One end of the lift's belt must be adjustable, then locked. You are designing the sliding piece that holds that end.

It runs in a channel 17 mm long and 12.1 mm wide in an end block. Take the channel's floor as datum. The toothed face of the belt, HTD 3M and 12 mm wide, lies 3.95 mm above it. A steel plate, 17 mm long, presses on the belt's back and locks everything. Below the floor is a pocket, 12.1 mm wide and 8.8 mm deep, 9 mm long in the belt's direction; it starts 3 mm from the channel's inner end. An M3 × 10 screw enters it from the block's outer end, 3.6 mm below the floor, and must draw the belt up by at least one 3 mm tooth. Peak pull is 78 N; six teeth share it. We need 100 yearly.

The slider is a toothed bar with a lug underneath. The bar is 17 mm long, 12 mm wide and 3.95 mm thick, which puts the belt at its height with 0.1 mm of side play in the channel.

Grooves at 3 mm pitch, 1.9 mm wide and 1.2 mm deep, take six teeth. They run right across, so they are milled in straight passes. A whole land stands before the first groove; the last one is open at the outer end.

The lug is 5 mm long and reaches 6.6 mm into the pocket, with an M3 thread through it for the draw screw. That leaves 3.5 mm of take-up, more than a tooth. At 78 N on the screw, 3.6 mm below the bar, the lug's root sees 280 Nmm over 12 × 5²/6 = 50 mm³, or 6 MPa. So 6061-T6 is ample, and the locking plate, not the thread, holds the setting in service.

CAD program (FreeCAD, mm):

```python
"""Belt tensioner. Slides in the end block's channel. A screw draws it up by its lug; the clamp plate then squeezes the belt onto it and locks it.

The channel's floor is at y = -15.1, and the belt lies above it toward -Y. x runs outward from the pocket's inner end; the bar is drawn before any take-up.
"""

import FreeCAD as App
import Part
from FreeCAD import Vector

PROFILE = 30
PORT = 11.5
HALF = PROFILE / 2
BELT_PITCH = 3
BELT_W = 12
CLAMP_GROOVES = 6
PULLEY_R = 11.55
GROOVE_W = 1.9
GROOVE_DEPTH = 1.2
PULLEY_Y = -7.5
BELT_IN = PULLEY_Y - PULLEY_R
END_T = 14
PLATE_L = 17
LIP_Y = -HALF - 0.1
LIP_X = END_T - PLATE_L
GROOVES_X = LIP_X + (CLAMP_GROOVES * BELT_PITCH + BELT_PITCH - GROOVE_W) / 2  # a whole land lies before the first groove
SLIDER_W = 12
LUG_X = (0.5, 5.5)
LUG_Y = -8.5
XP = Vector(1, 0, 0)


def span(first, second):
    """A block between two pairs of limits in x and y, as wide as the slider."""
    corner = Vector(first[0], second[0], -SLIDER_W / 2)
    return Part.makeBox(first[1] - first[0], second[1] - second[0], SLIDER_W, corner)


def tooth_grooves(x):
    """The teeth of a belt's end lie in these."""
    length = BELT_W + GROOVE_W
    start = x - (CLAMP_GROOVES - 1) * BELT_PITCH / 2 - GROOVE_W / 2
    return [
        Part.makeBox(GROOVE_W, GROOVE_DEPTH, length, Vector(start + i * BELT_PITCH, BELT_IN, -length / 2))
        for i in range(CLAMP_GROOVES)
    ]


SLIDER_HOLE = Part.makeCylinder(3 / 2, LUG_X[1] - LUG_X[0], Vector(LUG_X[0], -PORT, 0), XP)

slider = span((LIP_X, END_T), (BELT_IN, LIP_Y))
slider = slider.fuse(span(LUG_X, (LIP_Y, LUG_Y))).removeSplitter()
for groove in tooth_grooves(GROOVES_X):
    slider = slider.cut(groove)
slider = slider.cut(SLIDER_HOLE)

result = slider
Part.show(result)
```
